Inside the gear train of a prosthetic hand, a one-way lock must let the motor turn the output both ways but stop the fingers from turning the motor. Design the element that grips the bore of a fixed hardened drum, Ø14, with 3.2 mm of usable length.

The motor's carrier and the output hub each bring dogs into the drum, up to 6.1 mm from the axis. Their faces are flat and stand 1 mm to either side of a plane through the axis; the carrier's dogs begin 3.8 mm out, the hub's boss is Ø5.2. The parts can drift apart endwise by up to 0.6 mm. The lock must hold 42 N mm from the output side and drag no more than 6 N mm when the motor drives. It runs greased, at about 1,600 rpm. Quantity: 600 a year.

A coil that presses outward suits this: the motor's dog pushes an end forward and shrinks it, the output's dog spreads it. It is bent from 0.5 mm spring wire, wound to Ø14.8 free and squeezed to Ø14 in the drum. That takes a bending moment of 5.2 N mm, which is also about the drag. Over 4.5 turns at a friction of 0.10 the grip grows to 5.2 × (e^2.8 − 1), about 80 N mm.

The half turn brings both ends into the one plane between the dogs. This holds in the drum, as the model shows the coil. Free, the same wire makes only 4.5 × 13.5 / 14.3 = 4.25 turns, so the coil must be wound to 4.25 turns, with its ends a quarter turn short of lining up. They bend inward to 4.2 mm from the axis, short of the hub's boss. They also slope 20° toward the middle of the coil, about 1 mm at the tip, so the dogs still catch them when the parts drift apart. A pitch of 0.55 mm keeps the turns from touching, and the coil is 2.95 mm long.

The model, in CadQuery:

```python
"""Lock spring. A wrap spring with both tangs bent inward along Y, and sloping toward each other."""

from math import asin, cos, degrees, radians, sin
import cadquery as cq


def polar(r, angle, about=(0, 0)):
    return (about[0] + r * cos(radians(angle)), about[1] + r * sin(radians(angle)))


DRUM_BORE = 14
LOCK_WIRE, LOCK_TURNS, LOCK_PITCH, TANG_BEND_R, TANG_TIP_R = 0.5, 4.5, 0.55, 0.9, 4
TANG_SLOPE = 20  # the tangs lean toward the middle of the coil, so that the dogs catch them at any end float
LOCK_COIL_R = (DRUM_BORE - LOCK_WIRE) / 2
TANG_LEAD = degrees(asin(TANG_BEND_R / (LOCK_COIL_R - TANG_BEND_R)))
TANG_ROOT_R = (LOCK_COIL_R - TANG_BEND_R) * cos(radians(TANG_LEAD))
LOCK_SWEEP = 360 * LOCK_TURNS - 2 * TANG_LEAD
COIL_START = cq.Location(
    cq.Vector(*polar(LOCK_COIL_R, 90 + TANG_LEAD)), cq.Vector(0, 0, 1), 180 + TANG_LEAD
)
TANG_TILT = (
    COIL_START
    * cq.Location(cq.Vector(0, 0, 0), cq.Vector(1, 0, 0), TANG_SLOPE)
    * COIL_START.inverse
)

rise = LOCK_PITCH * LOCK_SWEEP / 360
coil = [(*polar(LOCK_COIL_R, 90 + TANG_LEAD + LOCK_SWEEP * k / 160), rise * k / 160) for k in range(161)]
tang = [(0, TANG_TIP_R + (TANG_ROOT_R - TANG_TIP_R) * k / 4) for k in range(4)]
tang += [polar(TANG_BEND_R, (90 + TANG_LEAD) * k / 4, (-TANG_BEND_R, TANG_ROOT_R)) for k in range(4)]
tang = [(TANG_TILT * cq.Location(cq.Vector(*p))).toTuple()[0] for p in tang]

path = cq.Workplane("XY").spline([*tang, *coil, *[(x, -y, rise - z) for x, y, z in tang[::-1]]])
wire_end = cq.Plane(origin=path.val().startPoint(), normal=path.val().tangentAt(0))
spring = cq.Workplane(wire_end).circle(LOCK_WIRE / 2).sweep(path)

result = spring
```
